This hollow shaft turns a ball nut around a fixed 25 mm screw, at up to 3,600 rpm, with 3.8 N·m and 510 N of thrust at peak. All positions run from the nut's flange seat towards the encoder. The nut's body is 40 mm across and 56 long, and its 62 mm flange has six M4 screws on a 52 mm circle. Two thrust bearings, 50 mm bore, lie from 11.4 to 35.4 mm; a fixed plate with a 63.5 mm hole surrounds the shaft from 5 to 11.4 mm. An M50×1.5 clamping nut, 10 mm long, follows the bearings. A bonded magnet ring, 38 mm bore, lies from 130 to 170 mm, a 35 mm bore ball bearing from 184 to 191, and an encoder ring from there to 203; its bore is 35 mm up to 201.5, where a lip of 27 mm bore covers the shaft's end. Bearings, clamping nut and magnets are fitted from the encoder end. The motor is closed and dry; 200 shafts a year.

Because everything on the outside slides on from the encoder end, the outside steps down that way: 62 mm flange, 50 mm bearing seat, 48, 42, 38 and finally 35 mm. I turn it from C45, which takes a good thread and grinds well. The two bearing seats are ground in one holding, 0.007 mm over nominal, so that they run true to each other and hold the inner rings.

The flange is 62 mm, so it turns inside the fixed plate with 0.75 mm all round. A 55 mm shoulder, 0.6 mm high, touches only the bearing's inner ring and holds the flange off the outer one. The thread ends in a 47.6 mm relief, and even there 3.8 mm of wall remains over the nut's pocket.

That pocket is 58 mm deep for the 56 mm body, so the nut seats on its flange. Beyond it the bore narrows to 27 mm, 1 mm clear of the screw. A 42 mm step stops the magnets at 130 mm.

The model, in CadQuery:

```python
"""X rotor sleeve, along Z: the nut's flange seat lies at z = 104, and the encoder end at z = -97."""

import cadquery as cq

LEAD_IN = 0.5
BEARING_PRESS = 0.007  # ground k5 seats of the inner rings
NIP = 0.6  # thrust bearings stand this far out of the housing, so that the fixed plate clamps even the narrowest matched pair (ISO 492)
X_SLIDER_L = 184
X_STACK_END = -26
X_MAGNET_SEAT_D = 38
X_SLEEVE_BORE = 27
X_SLEEVE_D = 42
X_THRUST_BEARING, X_TAIL_BEARING = (50, 72, 12), (35, 47, 7)  # 71910 and 6807
X_NUT_D = 40
X_NUT_L = 56
X_NUT_FLANGE_D = 62
X_NUT_CIRCLE = 52
X_NUT_SEAT = 104
X_LOCKNUT_T = 10
X_BELL_T = 7
X_BELL_SPIGOT = 12
RING_LIP = 1.5
DRILL_POINT = 0.182  # height of a 140 degree point over its diameter

X_THRUST_DEEP = 2 * X_THRUST_BEARING[2] - NIP
X_THRUST_Y = X_SLIDER_L / 2 - X_THRUST_DEEP
X_TAIL_Y = -X_SLIDER_L / 2 + X_BELL_SPIGOT
X_SLEEVE_TIP = -X_SLIDER_L / 2 - X_BELL_T + RING_LIP + 0.5
X_THREAD_START, X_THREAD_END, X_RELIEF_D, X_RELIEF_W = X_THRUST_Y - X_LOCKNUT_T - 2, X_THRUST_Y - 1, 47.6, 3
X_NUT_FLOOR = X_NUT_SEAT - X_NUT_L - 2
X_THRUST_END = X_SLIDER_L / 2 + NIP

# nut screws: M4
SCREW_D, SCREW_PILOT_D = 4, 3.3
SCREW_DEPTH, SCREW_PILOT_DEPTH = 7.6, 9.6


def x_sleeve_outside():
    """(radius, length) from the encoder end to the nut flange."""
    magnets, body, screwed, flange = (d / 2 for d in (X_MAGNET_SEAT_D, X_SLEEVE_D, X_THRUST_BEARING[0], X_NUT_FLANGE_D))
    tail, thrust = ((bearing[0] + BEARING_PRESS) / 2 for bearing in (X_TAIL_BEARING, X_THRUST_BEARING))
    relief, relief_end = X_RELIEF_D / 2, X_THREAD_END + X_RELIEF_W
    neck, back = X_NUT_SEAT - X_NUT_L - 8, X_THRUST_END
    return [
        (tail - LEAD_IN, X_SLEEVE_TIP),
        (tail, X_SLEEVE_TIP + LEAD_IN),
        (tail, X_TAIL_Y),
        (magnets - LEAD_IN, X_TAIL_Y),
        (magnets, X_TAIL_Y + LEAD_IN),
        (magnets, X_STACK_END),
        (body, X_STACK_END),
        (body, neck - 3),
        (body + 3, neck),
        (body + 3, X_THREAD_START),
        (screwed, X_THREAD_START + 1),
        (screwed, X_THREAD_END),
        (relief, X_THREAD_END),
        (relief, relief_end),
        (thrust, relief_end),
        (thrust, back),
        (screwed + 2.5, back),
        (screwed + 2.5, back + 0.6),
        (flange, back + 0.6),
        (flange, X_NUT_SEAT),
    ]


def turned(points):
    return cq.Workplane("XZ").polyline(points).close().revolve(360, (0, 0, 0), (0, 1, 0))


sleeve = turned([
    *x_sleeve_outside(),
    (X_NUT_D / 2 + LEAD_IN, X_NUT_SEAT),
    (X_NUT_D / 2, X_NUT_SEAT - LEAD_IN),
    (X_NUT_D / 2, X_NUT_FLOOR),
    (X_SLEEVE_BORE / 2, X_NUT_FLOOR),
    (X_SLEEVE_BORE / 2, X_SLEEVE_TIP),
])

screw_hole = turned([
    (0, 0),
    (SCREW_D / 2, 0),
    (SCREW_D / 2, -SCREW_DEPTH),
    (SCREW_PILOT_D / 2, -SCREW_DEPTH),
    (SCREW_PILOT_D / 2, -SCREW_PILOT_DEPTH),
    (0, -SCREW_PILOT_DEPTH - SCREW_PILOT_D * DRILL_POINT),
]).val()

screw_holes = (
    cq.Workplane("XY", origin=(0, 0, X_NUT_SEAT))
    .polarArray(X_NUT_CIRCLE / 2, 0, 360, 6)
    .eachpoint(lambda loc: screw_hole.moved(loc), True)
)

result = sleeve.cut(screw_holes)
```
